Two ties, each up to 90 mm wide, hang side by side from this bar at the top of a valet stand, one each side of the middle, and must not slide off its ends. The bar rests at its middle on a neck about 49 mm long, hollowed to a 9 mm radius, from which two glued 6 mm dowels, 12 mm either way from the middle, stand 11 mm up into it. Ties weigh next to nothing, but someone may lean on one end with 100 N; keep it under 350 mm long, and plan for 2,000 a year.

The hollow in the neck calls for an 18 mm round, so I start from beech dowel rod and turn only the ends. The leaning hand decides whether that is thick enough. At 143.5 mm from the middle it acts about 120 mm beyond the neck's edge: 100 x 120 / 573 mm³ = 21 MPa, against roughly 100 MPa for beech.

At 305 mm long, the bar has about 106 mm of plain length each side between neck and end groove, enough for a 90 mm tie. The groove narrows to about 11 mm, with an 18 mm ball beyond it, to catch the cloth's edge. A wide tie may bridge the groove, so this is to be tested. The hand bears on the ball, only 8 or 9 mm from the groove, so the thin section sees about 6 MPa.

The two dowel holes are 6.1 mm across and 12 mm deep. They leave 1 mm of end room and stop 6 mm short of the top, where they would show.

CAD program (CadQuery, mm):

```python
"""Tie bar."""

import cadquery as cq

END_ROOM = 1  # above each dowel
DOWEL_HOLE = 6.1
DOWEL_IN_BAR = 11
BAR_DOWEL_PITCH = 24
BAR_L = 305
BAR_D = 18
BAR_DOWEL_XS = (-BAR_DOWEL_PITCH / 2, BAR_DOWEL_PITCH / 2)
BAR_DOWEL_DEPTH = DOWEL_IN_BAR + END_ROOM

bar = (
    cq.Workplane("XY")
    .lineTo(0, BAR_D / 2)
    .lineTo(130.5, BAR_D / 2)
    .radiusArc((133, 6.5), 2.5)
    .radiusArc((137, 6.3), -3)
    .radiusArc(((BAR_L - BAR_D) / 2, BAR_D / 2), BAR_D / 2)
    .radiusArc((BAR_L / 2, 0), BAR_D / 2)
    .close()
    .revolve(360, (0, 0, 0), (1, 0, 0))
    .mirror("YZ", union=True)
)

dowel_holes = (
    cq.Workplane("XY", origin=(0, 0, -BAR_D / 2))
    .pushPoints([(x, 0) for x in BAR_DOWEL_XS])
    .circle(DOWEL_HOLE / 2)
    .extrude(BAR_DOWEL_DEPTH)
)

result = bar.cut(dowel_holes)
```
